- Clamps a stack of bearing rings onto the end of a 50 mm pivot pin.
- Datum: the pin's axis and the end of the stack, which stands at least 0.5 mm beyond the pin's end.
- One M10 screw in the pin's centre pulls with about 17.5 kN. Its head is 16 mm across and 10 mm high.
- At one pivot the stack ends in a bearing's inner ring, 50 mm in the bore and about 62 mm outside, with a seal beyond that must not be touched.
- At the other it ends in a sleeve, 50.05 mm inside and 57.9 outside. The sleeve stands 1 mm proud of the cheek round it, whose bore is 58 mm; the washer must not rest on the cheek.
- At the first pivot a cover's inner face lies 21 mm from the end of the stack; washer and screw head must both fit under it.
- Closed, dry space at the first pivot; at the other the washer has no cover and stands in the air of the hall. 400 are used each year.

The screw pulls at the middle and the stack pushes back at the rim, so this washer is a small plate in bending. Taking half of it as a beam, the moment is 8,750 × 2/π × (27 − 6.75) = 113,000 N·mm. Across the 11 mm hole, 9 mm of thickness gives (61 − 11) × 9² / 6 = 675 mm³, so the mean stress is about 167 MPa. At the hole's edge it is higher: as a ring-shaped plate the washer sees about 2.17 × 17,500 / 9² = 470 MPa there, above the 305 MPa or so at which plain C45 yields, so a little metal gives way as the screw is tightened. The whole section yields only at 305 × (61 − 11) × 9² / 4 = 309,000 N·mm, 2.7 times the moment, so the washer holds. At 6 mm even the mean would be 376 MPa, beyond the yield of plain C45. Nine and the 10 mm head leave 2 mm under the cover.

The outside is 61 mm: it covers the full face of the sleeve and stays just inside the ring's shoulder, off the seal. The flat underside bridges the gap to the pin, and at the sleeve it stays 1 mm off the cheek, so all the pull reaches the rings.

It is turned from C45 bar, parted off, faced, blackened and oiled; the one on the sleeve has no cover to keep rust off.

The model, in CadQuery:

```python
"""Large washer."""

import cadquery as cq

EDGE = 0.5                                  # lead-in on turned pieces
CLEAR = {3: 3.4, 4: 4.5, 5: 5.5, 6: 6.6, 8: 9, 10: 11, 12: 13.5, 16: 17.5}
COLLAR = 58
END_SCREW = 10
WASHER_THICK = 9


def end_washer(collar):
    """It clamps the inner rings, and stays clear of the pin's end."""
    return (
        cq.Workplane("XY")
        .circle((collar + 3) / 2)
        .circle(CLEAR[END_SCREW] / 2)
        .extrude(WASHER_THICK)
        .edges("%CIRCLE")
        .chamfer(EDGE)
    )


result = end_washer(COLLAR)
```
